Cap on the swinging lid of a small vacuum lock. It closes the suction space for the lid's gripper cups and links the lid to its arm.

- Datum: the lid's axis and flat upper face, z = 0.
- The suction space is 30 mm wide; an O-ring round it reaches 16.5 mm from the axis.
- Two M4 screws enter the lid at x ±20.
- Above, a ball joint screws in on the axis with 6 mm of M8 thread.
- A shut-off valve, 13 mm across, screws in from the +y side with an M5 thread, 4 mm long, and seals on that side face with its own O-ring. Its body lies over the lid's flat face and must not touch it.
- The valve must be the only way from the cups to the outside: any leak spoils the lock's vacuum.
- The joint's spring pushes with up to 30 N.
- 160 a year.

Tightness decides this part; the forces are small. It is milled from 14 mm 6061, as a solid block has no joints to leak, and then anodised.

The block measures 54 × 42 mm. Its flat underside covers the O-ring with 4.5 mm to spare in the narrow direction, and the screw holes lie outside the ring.

The M8 thread is blind: 7.5 mm of thread in a core hole 10 mm deep, with 4 mm of metal left below. A through hole would open the suction space to the air along the thread.

Air leaves through a 4 mm hole drilled up from below, 10.5 mm off the axis, which meets a cross hole from the +y side. There the valve's M5 thread is 6 mm deep. The cross hole lies at half height, 7 mm up, so the 13 mm valve clears the lid by 0.5 mm.

CAD program (CadQuery, mm):

```python
"""Lid cap. It closes the lid's plenum. The thread for the ball joint is blind."""

import cadquery as cq

HEAD_SCREWS = [(20, 0), (-20, 0)]
LID_CAP = (54, 42)
LID_CAP_T = 14
LID_PORT = 4
LID_PORT_Y = 10.5
PITCHES = {3: 0.5, 4: 0.7, 5: 0.8, 6: 1, 8: 1.25, 10: 1.5, 12: 1.75, 16: 2, 22: 1.5}
CLEAR = {3: 3.4, 4: 4.5, 5: 5.5, 6: 6.6, 8: 9, 10: 11}


def tapped(size, depth, top):
    """Blind threads, with the core hole two pitches deeper."""
    core = round(size - PITCHES[size], 1)
    return (
        cq.Workplane("XY", origin=(0, 0, top))
        .circle(size / 2)
        .extrude(-depth)
        .union(
            cq.Workplane("XY", origin=(0, 0, top))
            .circle(core / 2)
            .extrude(-(depth + 2 * PITCHES[size]))
        )
    )


side, middle = LID_CAP[1] / 2, LID_CAP_T / 2

cap = (
    cq.Workplane("XY")
    .box(*LID_CAP, LID_CAP_T, centered=(True, True, False))
    .edges("|Z")
    .fillet(8)
)
cap = cap.cut(tapped(8, 7.5, LID_CAP_T))
cap = cap.cut(
    cq.Workplane("XY").pushPoints(HEAD_SCREWS).circle(CLEAR[4] / 2).extrude(LID_CAP_T)
)
cap = cap.cut(
    cq.Workplane("XY").center(0, LID_PORT_Y).circle(LID_PORT / 2).extrude(middle + 3)
)

back = cq.Workplane("XZ", origin=(0, side, middle))
cap = cap.cut(back.circle(5 / 2).extrude(6))
cap = cap.cut(back.circle((5 - PITCHES[5]) / 2).extrude(side - LID_PORT_Y))

result = cap
```
